Two of these locate a benchtop sampler against a laboratory instrument, so 1,200 are needed a year. Each sits on a 6 mm panel with an 8 mm hole, behind which an M4 thread 11 mm deep begins, and enters a 12 mm hole, at least 15 mm deep, in the instrument's flat face. There a cone-point lock screw comes in from the side, 4.5 mm behind the face, and must pull the two machines together. The sleeve also sets the gap between them: the sampler's covers stand 1.8 mm proud of the panel and must not touch the instrument. Moving masses push sideways with up to 43 N.

The gap comes first: a 16 mm shoulder, 3 mm thick, keeps the instrument 1.2 mm off the covers. Behind it a 7.95 mm pilot centres the sleeve in the panel. In front, an 11.9 mm body with a tapered nose finds the instrument's hole. A 12 mm body couldn't be relied on to enter, since it would leave no play for the fit or for the spacing of the two sleeves. With 0.1 mm of play in each hole, the spacing of the sleeves may differ from that of the holes by 0.1 mm.

The lock screw works in a 3 mm groove whose far edge is 5.5 mm from the shoulder. That is 1 mm beyond the screw's axis, so the cone bears on this edge and draws the shoulder home. An M4 cap screw runs through the middle. Its 7.5 mm counterbore stops 1 mm short of the groove, which leaves 2.25 mm of wall under the groove's floor. The weakest ring in shear is the pilot, with 34 mm²; 43 N puts 1.3 MPa on it.

Everything is round and on one axis, so it is turned from stainless bar in one chucking, then tumbled and passivated.

CAD program (CadQuery, mm):

```python
"""Docking sleeve. Enters a 12 mm hole in the instrument's flat face, whose cone-point lock screw draws it onto its shoulder by the groove. z = 0 lies on the panel, and the nose points to +z."""

import cadquery as cq

PAD_D = 16
PAD_T = 3
SLEEVE_L, SLEEVE_FLOOR, SLEEVE_BORES = PAD_T + 11, PAD_T + 6.5, (4.5, 7.5)
SLEEVE_OUTSIDE = [(5, SLEEVE_L), (5.95, SLEEVE_L - 3), (5.95, PAD_T), (PAD_D / 2, PAD_T), (PAD_D / 2, 0)]  # the body has 0.1 of play in the instrument's hole
SLEEVE_GROOVE = (PAD_T + 2.5, PAD_T + 5.5)
SLEEVE_NECK = 9
PILOT_D = 7.95
PILOT_L = 3

groove = (
    cq.Workplane("XY", origin=(0, 0, SLEEVE_GROOVE[0]))
    .circle(PAD_D / 2)
    .circle(SLEEVE_NECK / 2)
    .extrude(SLEEVE_GROOVE[1] - SLEEVE_GROOVE[0])
)

sleeve = (
    cq.Workplane("XZ")
    .polyline([(0, SLEEVE_L), *SLEEVE_OUTSIDE, (PILOT_D / 2, 0), (PILOT_D / 2, -PILOT_L), (0, -PILOT_L)])
    .close()
    .revolve(360, (0, 0, 0), (0, 1, 0))
    .cut(groove)
    .faces(">Z")
    .workplane(origin=(0, 0, SLEEVE_L))
    .cboreHole(SLEEVE_BORES[0], SLEEVE_BORES[1], SLEEVE_L - SLEEVE_FLOOR)
)

result = sleeve
```
